A robot arm turns on a crossed roller bearing on top of its base. This part joins the bearing's inner ring to the arm's support above and the drive hub below.

Heights are from the inner ring's top face, up positive.
- Inner ring: 55 mm bore, 85 mm outside, eight M5 on a 65 mm circle. The outer ring, 120 mm across, stands still at the same height.
- Base: its top is at -13 mm.
- Hub: 55 mm round, in the ring's bore, top at -3 mm.
- Support: flat foot on this part. Four M8 screws (at 40, 120, 240 and 320 degrees) and two 8 mm dowels (at 80 and 280) on a 38 mm circle run through from hub to support.
- Cable: 20 mm way on the axis.
- Loads: 410 N m tipping, 350 N m turning.
- Rain and hosing must not strike the bearing.
- 50 built a year.

Everything here is round and concentric, so I turn it from 6061-T6 and mill the holes.

A 3 mm spigot, 54.96 mm across, centres the plate in the ring. Only a land of 79 mm lies on the bearing's face; outside it the plate is relieved by 0.5 mm, so it can't rub on the standing outer ring.

The plate is 12 mm thick. The M5 heads sink 5.5 mm into it, because the support's foot lies over six of them. In tipping, the most loaded of the eight screws takes about 4 × 410 / (8 × 0.065) = 3.2 kN.

The rim is 144 mm across and hangs down as a skirt to 1 mm above the base, with 2 mm of air round the bearing. Spray has to turn upward to get in. The dowel holes are 8.02 mm, so the long dowels slide through the plate on the way to the support.

CAD program (CadQuery, mm):

```python
"""Turret plate."""

import math
import cadquery as cq

CLEAR = {3: 3.4, 4: 4.5, 5: 5.5, 6: 6.6, 8: 9.0}  # ISO 273
COUNTERBORE = {3: 6.0, 4: 8.0, 5: 10.0, 6: 11.0}
LEAD_IN = 0.5
ROLLER_BORE = 55
ROLLER_W = 15
ROLLER_INNER_PCD = 65
ROLLER_LAND = 79
ROLLER_RELIEF = 0.5
BASE_TOP = 374
TURRET_D = 144
TURRET_T = 12
TURRET_BEARING_Z = BASE_TOP - 2
TURRET_PCD = 38
TURRET_WAY = 20
TURRET_PIN = 8
TURRET_SPIGOT = 3


def ring(pcd, count, start=0):
    return [(pcd / 2 * math.cos(math.radians(start + 360 * k / count)), pcd / 2 * math.sin(math.radians(start + 360 * k / count))) for k in range(count)]


INNER_SCREWS = ring(ROLLER_INNER_PCD, 8, 22.5)
TURRET_SCREWS, TURRET_PINS = ([ring(TURRET_PCD, 9)[k] for k in places] for places in ((1, 3, -3, -1), (2, -2)))

INNERMOST = cq.selectors.RadiusNthSelector(0)
OUTERMOST = cq.selectors.RadiusNthSelector(-1)

r, skirt, pilot_r = TURRET_D / 2, 1 - (TURRET_BEARING_Z + ROLLER_W - BASE_TOP), ROLLER_BORE / 2 - 0.02
plate = (
    cq.Workplane("XZ")
    .polyline([
        (TURRET_WAY / 2, -TURRET_SPIGOT), (pilot_r, -TURRET_SPIGOT), (pilot_r, 0),
        (ROLLER_LAND / 2, 0), (ROLLER_LAND / 2, ROLLER_RELIEF), (62, ROLLER_RELIEF),
        (62, skirt), (r, skirt), (r, 0), (r - 1, 0), (r - 1, 1), (r, 1),
        (r, TURRET_T), (TURRET_WAY / 2, TURRET_T),
    ])
    .close()
    .revolve(360, (0, 0), (0, 1))
    .faces("<Z").edges(OUTERMOST).chamfer(LEAD_IN)
    .faces(">Z").edges(OUTERMOST).chamfer(2)
    .faces(">Z").edges(INNERMOST).chamfer(1)
)

plate = (
    plate.copyWorkplane(cq.Workplane("XY", origin=(0, 0, TURRET_T)))
    .pushPoints(INNER_SCREWS)
    .cboreHole(CLEAR[5], COUNTERBORE[5], 5.5)
    .pushPoints(TURRET_SCREWS)
    .hole(CLEAR[8])
    .pushPoints(TURRET_PINS)
    .hole(TURRET_PIN + 0.02)
)

result = plate
```
